Design the back of a robot servo's case. An arm pivots on it, and the bus cables plug in through it. Sizes in mm from the output axis (x = y = 0) and the rear face (z = 0, forward positive).

- Case body at z 4.5: 45 x 24, corners R3.5, one end at x 9.8, wall 1.4, rebated 0.7 deep inside. Columns round the screws fill its corners, up to 2.6 inward of the screws' axes.
- Four M2 x 20 screws at x -32.4 and 7.0, y ±9.2; heads 4 x 1.6; tips must end at z 22 to 23.
- Two sockets, 9.9 x 4.5, at x -10.8, y ±2.8, mouths at z 3. Seated plugs end at z 1. Their 1 mm wires leave sideways and need 3.5 beyond the plugs, under the arm.
- Pivot: M3 x 8 screw on the output axis, through a 4.1 stack; 12 N side load.
- Motor can, 17 across, at x -25, ends at z 2.7; its rear boss and solder tags reach z 1.6.
- Circuit board's rear face at z 9, screwed at x -10.3; its free end, from there to x 8.2, has no support from behind.
- Light guide for a 2.6 hole at (-1, 7).
- 50,000 a year.

The wires decide this part. A bay 10.6 x 20 and 3.3 mm deep crosses the back, with a 10.6 mm square window for both sockets and a 5.6 mm notch at each side edge. The pivot boss, 8 mm across, stands 3 mm proud, so an arm stays 4 mm from the plugs.

Bay and window weaken the plate, so two ribs, 18 mm long and up to z 6.8, bridge them along the side walls.

Screw heads sit at z 2.7 in open corner recesses. That puts the tips at 22.7 and sinks the heads 1.1 mm. A heat-set M3 nut, 4 mm long, takes the 3.9 mm of pivot screw that is left, with free depth behind it. Two posts end 0.2 mm short of the board and back its free end. A ledge at z 2.4 does the same for the motor.

PA6-GF30, injection moulded, gives stiff 1.3 to 1.4 mm walls and holds the nut. A 0.6 mm tongue locates the cover.

The part in CadQuery (millimetres):

```python
"""Rear cover."""

import math
import cadquery as cq

LENGTH = 45
WIDTH = 24
CORNER = 3.5
NEAR_END = 9.8
FAR_END = NEAR_END - LENGTH
CASE_MID = NEAR_END - LENGTH / 2
REAR_SEAM = 4.5
WALL, PLATE, RIB = 1.4, 1.3, 1.0
DRAFT = 0.5
LIP_WIDTH = 0.5
LIP_HEIGHT = 0.6
LEAD_IN = 0.3
EDGE = 0.3
INSIDE_R = 0.4
HOLE_INSET = 2.8
HOLE_Y = WIDTH / 2 - HOLE_INSET
CORNER_HOLES = [(x, s * HOLE_Y) for x in (FAR_END + HOLE_INSET, NEAR_END - HOLE_INSET) for s in (-1, 1)]
COLUMN_R, SCREW_WAY_D = 2.6, 2.3
REAR_BEVEL = 1.5
NOTCH_X, NOTCH_WIDTH, NOTCH_FLOOR = -14.1, 5.6, 3.3
BAY_X, BAY, BAY_LENGTH, MOTOR_STOP = -10.8, 10.6, 20, 2.4  # the sunk bay of plugs and wires; the window in its floor is square
GIRDER, GIRDER_TOP = (18, 9.4), 6.8  # two ribs that bridge the bay: length, and distance from the middle
GIRDER_X = -12
HEAD_SEAT, HEAD_ROOM_R, HEAD_WALL = 2.7, 2.2, 0.9
PIVOT_D, PIVOT_PROUD, PIVOT_BOSS_TOP = 8, 3, 3.2  # takes the arm on an M3 x 8 screw, and keeps it clear of the wires
PIVOT_NUT = (3, 4, 4)  # thread, outside, length
WINDOW_AT = (-1, 7)
WINDOW_D = 2.6
OUTPUT_AT = (0, 0)
FLOAT = 0.1
BOARD_RIB_X, BOARD_RIB_REACH = 2.4, 9.2
BOARD_Z = 9
BOARD_PLAY = 0.2
ON_END = (True, True, False)
BEYOND = 10  # how far a cut runs out of the piece


def level(z):
    return cq.Workplane("XY", origin=(0, 0, z))


def outline(inset=0.0):
    """The case seen along the output axis."""
    return (
        cq.Sketch()
        .push([(CASE_MID, 0)])
        .rect(LENGTH - 2 * inset, WIDTH - 2 * inset)
        .reset()
        .vertices()
        .fillet(CORNER - inset)
        .reset()
    )


def corners(reach, radius):
    """Four patches that stand in from the case's corners, past the screw holes by reach."""
    places = [(x + math.copysign(BEYOND / 2 - reach, x), y + math.copysign(BEYOND / 2 - reach, y)) for x, y in CORNER_HOLES]
    return cq.Sketch().push(places).rect(BEYOND, BEYOND).reset().vertices().fillet(radius).reset()


def lip(wall):
    """The tongue on a cover's rim, which stops short of the corner columns."""
    return (
        level(REAR_SEAM).placeSketch(outline(wall - LIP_WIDTH)).extrude(LIP_HEIGHT)
        .cut(level(REAR_SEAM).placeSketch(outline(wall)).extrude(LIP_HEIGHT))
        .cut(level(REAR_SEAM).placeSketch(corners(COLUMN_R + 1, 0.5)).extrude(LIP_HEIGHT))
    )


def side_ribs(x, length, reach, outer, top):
    """A rib at each side wall, from reach to outer, that stands on the plate."""
    return (
        level(PLATE)
        .pushPoints([(x, s * (reach + outer) / 2) for s in (-1, 1)])
        .rect(length, outer - reach)
        .extrude(top - PLATE, taper=DRAFT)
    )


def boss(places, d, start, end, draft=0.0):
    """Round bosses along Z, d across at start, that narrow by draft on their way to end."""
    return level(start).pushPoints(places).circle(d / 2).extrude(end - start, taper=draft)


def bore(places, d, mouth, end, lead_in=0.0):
    """Cored holes along Z, with a chamfer at the mouth."""
    core = boss(places, d, mouth, end)
    if lead_in:
        core = core.union(boss(places, d + 2 * lead_in, mouth, mouth + math.copysign(1.5 * lead_in, end - mouth), 45))
    return core


thread, nut_d, nut_length = PIVOT_NUT
inner, (girder_length, girder_y) = WIDTH / 2 - WALL, GIRDER
bay_from, bay_to = NOTCH_X - NOTCH_WIDTH / 2 - RIB, BAY_X + BAY / 2 + PLATE

hollow = (
    level(REAR_SEAM)
    .placeSketch(outline(WALL))
    .extrude(PLATE - REAR_SEAM, taper=DRAFT)
    .faces("<Z")
    .edges()
    .chamfer(REAR_BEVEL / 3)
)
hollow = hollow.cut(
    level(REAR_SEAM)
    .placeSketch(corners(HEAD_ROOM_R + HEAD_WALL, HEAD_ROOM_R + HEAD_WALL))
    .extrude(PLATE - REAR_SEAM, taper=-DRAFT)
)
# Walls and floor of the bay; its far wall is cut down to a ledge that backs the motor's can
hollow = hollow.cut(
    cq.Workplane(origin=(bay_from, 0, 0)).box(bay_to - bay_from, WIDTH, REAR_SEAM, centered=(False, True, False))
).union(
    cq.Workplane(origin=(bay_from, 0, MOTOR_STOP)).box(BAY, BAY, REAR_SEAM - MOTOR_STOP, centered=(False, True, False))
)

cover = (
    level(REAR_SEAM)
    .placeSketch(outline())
    .extrude(-REAR_SEAM, taper=DRAFT)
    .faces("<Z")
    .edges()
    .chamfer(REAR_BEVEL)
    .cut(hollow)
)
# Ribs along the side walls, which bridge the bay; they narrow where they pass the tongue
for outer, top in ((inner + LIP_WIDTH / 2, REAR_SEAM + LIP_HEIGHT), (inner - FLOAT, GIRDER_TOP)):
    cover = cover.union(side_ribs(GIRDER_X, girder_length, girder_y, outer, top))
# Bay across the back, in which the wires lie, and the window of the two sockets
bay = cq.Sketch().push([(BAY_X, 0)]).rect(BAY, BAY_LENGTH).reset().vertices().fillet(INSIDE_R).reset()
cover = cover.cut(level(NOTCH_FLOOR).placeSketch(bay).extrude(-NOTCH_FLOOR, taper=-DRAFT))
cover = cover.cut(cq.Workplane(origin=(BAY_X, 0, NOTCH_FLOOR)).box(BAY, BAY, REAR_SEAM, centered=ON_END))
# A notch at each edge lets the wires out
cover = cover.cut(
    level(0)
    .pushPoints([(NOTCH_X, s * WIDTH / 2) for s in (-1, 1)])
    .box(NOTCH_WIDTH, 3 * WALL, NOTCH_FLOOR, centered=ON_END)
)
# Recesses and holes of the case screws
cover = cover.cut(level(HEAD_SEAT).placeSketch(corners(HEAD_ROOM_R, HEAD_ROOM_R)).extrude(-HEAD_SEAT))
cover = cover.cut(bore(CORNER_HOLES, SCREW_WAY_D, HEAD_SEAT, REAR_SEAM))
# Tongue, and posts that back the board's free end
cover = cover.union(lip(WALL))
for outer, top in ((inner + LIP_WIDTH / 2, REAR_SEAM + LIP_HEIGHT), (inner - FLOAT, BOARD_Z - BOARD_PLAY)):
    cover = cover.union(side_ribs(BOARD_RIB_X, RIB, BOARD_RIB_REACH, outer, top))
# Rear pivot and LED window
cover = (
    cover
    .union(boss([OUTPUT_AT], PIVOT_D, 0, -PIVOT_PROUD, DRAFT).faces("<Z").edges().chamfer(EDGE))
    .union(boss([OUTPUT_AT], PIVOT_D - 2, PLATE, PIVOT_BOSS_TOP, DRAFT))
    .cut(bore([OUTPUT_AT], nut_d, -PIVOT_PROUD, nut_length - PIVOT_PROUD, lead_in=0.2))
    .cut(bore([OUTPUT_AT], thread + 0.3, nut_length - PIVOT_PROUD, PIVOT_BOSS_TOP - RIB))
    .cut(bore([WINDOW_AT], WINDOW_D, PLATE, 0, lead_in=LEAD_IN))
)

result = cover
```
